This piece is the foot of a tray stand for a 100 g pen, and two bent steel strips, 1.5 mm thick, rise from it; the front one is 12 mm wide at its foot and the rear one 7.6 mm. Measured from the middle of the front strip's foot, the rear strip's foot is 95.8 mm back on the same centreline; the strips come down at 37° (front) and 33° (rear) to the tray. Their ends are cut square and dip into the plate only until the upper edge is level with its top. A hand may lean straight down with 25 N on supports 19 mm or 101 mm behind that datum without tipping the stand, which must fit a 125 x 60 mm space, stand wiping with alcohol and be made 2,000 times a year.

The plate must locate two sloping feet and keep both loads inside its outline. I cut it by laser from 1.5 mm S355, the thickness of the strips, so they can be welded without a step in heat.

It is 110 mm long. Its rear corners reach 103.6 mm behind the front foot, just past the load at 101 mm. It widens from about 20 mm in front to 52 mm at the rear, where the higher support needs more width against sideways tipping.

A 1.5 mm strip at 37° takes 1.5 / sin 37° = 2.5 mm of plate, and at 33° it takes 2.7 mm. With 0.3 mm of play the slots are 2.8 and 3.0 mm long, and 12.3 and 7.9 mm wide. The feet are TIG welded from below and ground flush, so that the plate lies flat. Powder coat follows the welding.

The part in OpenSCAD (millimetres):

```openscad
// Stand plate.
//
// x runs rearward from the front edge, with the middle of the front strip's foot at x = 6.2; z runs up from the underside.
// The long arch is the front strip, the short arch the rear one.

$fn = 360;

SHEET = 1.5;
SLOT_PLAY = 0.3;
PLATE = [[0, 10.6, 9], [28, 10, 100], [80, 19.5, 150], [113, 31, 10], [107, 0, 30]]; // x, y, corner radius
LONG_CROWN = [98, 33];
LONG_R = 153;
LONG_FOOT = 6;
SHORT_CROWN = [30.5, 23.3];
SHORT_R = 133;
SHORT_FOOT = 3.8;
eps = 0.01;

function mirrored(half) = concat(
    [for (c = half) [c.x, -c.y, c.z]],
    [for (i = [len(half) - 1 : -1 : 0]) if (half[i].y != 0) half[i]]
);

// The slope of an arch where its upper face reaches the plate.
function foot_angle(crown, radius) = acos(1 - (crown.y - SHEET) / radius);

// The arc that rounds corner b between its neighbours a and c.
function corner_arc(a, b, c) =
    let (
        d1 = [b.x - a.x, b.y - a.y],
        d2 = [c.x - b.x, c.y - b.y],
        heading = atan2(d1.y, d1.x),
        turn = atan2(d1.x * d2.y - d1.y * d2.x, d1 * d2),
        r = sign(turn) * b.z,
        setback = r * tan(turn / 2),
        centre = [b.x, b.y]
            - setback * [cos(heading), sin(heading)]
            + r * [-sin(heading), cos(heading)],
        steps = ceil(abs(turn) * $fn / 360)
    )
    [for (i = [0 : steps])
        let (h = heading + turn * i / steps)
        centre + r * [sin(h), -cos(h)]];

module rounded_polygon(corners) {
    n = len(corners);
    polygon([
        for (i = [0 : n - 1])
            each corner_arc(corners[(i + n - 1) % n], corners[i], corners[(i + 1) % n])
    ]);
}

module foot_slot(crown, radius, half, side) {
    slope = sin(foot_angle(crown, radius));
    translate([crown.x + side * (radius * slope - SHEET / slope / 2), 0, SHEET / 2])
        cube([SHEET / slope + SLOT_PLAY, 2 * half + SLOT_PLAY, SHEET + 2 * eps], center = true);
}

difference() {
    linear_extrude(SHEET)
        rounded_polygon(mirrored(PLATE));

    // slots for the feet
    foot_slot(LONG_CROWN, LONG_R, LONG_FOOT, -1);
    foot_slot(SHORT_CROWN, SHORT_R, SHORT_FOOT, 1);
}
```
